Front and rear wheels on each side of a toy tank turn together through a row of gears. The gear wanted here is an intermediate one, free on its own pin.

- It meshes with an equal gear on each side, 26.2 mm away. These have 43 teeth, module 0.6, 20 degrees, profile shift +0.3 and a 3 mm face.
- In the middle place it is also driven by a 10-tooth pinion of the same module and shift, 16.25 mm away.
- The pin is 2 mm steel. Stops on it stand 3.45 mm apart; the outer one is the flat wall of the case.
- Speed is up to 525 rpm. With the motor stalled, the teeth carry 7 N.
- It runs greased, in a closed case, and should be quiet.
- Need: 600,000 a year.

Equal speed along the row fixes the teeth: 43 at module 0.6 with the same +0.3 shift, 27.4 mm over the tips. Each tooth is thinned by 0.06 mm for backlash, as the centres are moulded.

Acetal runs well on a greased steel pin and moulds to size. Seven newtons on a face of 3 mm stresses the teeth by less than 10 MPa, so strength isn't the question; roundness is.

A solid disc would sink and warp as it cools. I thin it to a 1.5 mm web between hub and rim, and leave about 1.8 mm of rim under the teeth, so the sections are nearly even.

The bore is 2.1 mm, with a lead-in on one side for dropping it over the pin. On the other side the hub stands 0.2 mm proud, so while the gear runs square, this small face rubs on the case wall, not the toothed rim. That leaves 0.25 mm of end play. The 0.1 mm of play on the pin lets the gear tip by up to 2 degrees, and from 1 degree the rim touches the wall too. Under drive the tooth load falls within the bore's length and holds the gear square; running light, its rim may brush the greased wall.

The model, in CadQuery:

```python
"""Train idler."""

import math
import cadquery as cq

PIN_BORE = 2.1
MODULE = 0.6
PRESSURE_ANGLE, THINNING = 20, 0.06  # taken off each tooth, for backlash
Z_TRAIN = 43
SHIFT = 0.3  # profile shift
TRAIN_W = 3


def teeth(count, module=MODULE):
    """The outline of an involute gear, with a tooth on +X."""
    angle = math.radians(PRESSURE_ANGLE)
    pitch = module * count / 2
    base, tip, root = pitch * math.cos(angle), pitch + module * (1 + SHIFT), pitch - module * (1.25 - SHIFT)
    middle = (root + tip) / 2

    def involute(a):
        return math.tan(a) - a

    def half(r):
        thickness = (math.pi / 2 + 2 * SHIFT * math.tan(angle) - THINNING / module) / count
        return thickness + involute(angle) - involute(math.acos(min(base / r, 1)))

    def at(r, a):
        return (r * math.cos(a), r * math.sin(a))

    outline = cq.Workplane("XY").moveTo(*at(root, -half(root)))
    for k in range(count):
        a, b = 2 * math.pi * k / count, 2 * math.pi * (k + 1) / count
        outline = (
            outline.threePointArc(at(middle, a - half(middle)), at(tip, a - half(tip)))
            .lineTo(*at(tip, a + half(tip)))
            .threePointArc(at(middle, a + half(middle)), at(root, a + half(root)))
            .threePointArc(at(root, (a + b) / 2), at(root, b - half(root)))
        )
    return outline.close()


def webbed(wheel, hub, count, width, web=1.5, module=MODULE):
    """Thins a wheel to a web between hub and rim."""
    rim, depth = module * (count / 2 - 1.25) - 1.6, (width - web) / 2
    for face, way in ((0, 1), (width, -1)):
        recess = (
            cq.Workplane("XZ")
            .polyline([
                (hub / 2, face - way * 0.01),
                (rim, face - way * 0.01),
                (rim - 0.2, face + way * depth),
                (hub / 2 + 0.2, face + way * depth),
            ])
            .close()
            .revolve(360, (0, 0, 0), (0, 1, 0))
        )
        wheel = wheel.cut(recess)
    return wheel


gear = webbed(teeth(Z_TRAIN).extrude(TRAIN_W), 5.4, Z_TRAIN, TRAIN_W)
gear = gear.union(cq.Workplane("XY").circle(4.6 / 2).extrude(TRAIN_W + 0.2, taper=0.6))
gear = gear.cut(cq.Workplane("XY", origin=(0, 0, -1)).circle(PIN_BORE / 2).extrude(6))

# The chamfer at the mouth of the bore
gear = gear.faces("<Z").edges(cq.selectors.RadiusNthSelector(0)).chamfer(0.3)

result = gear
```
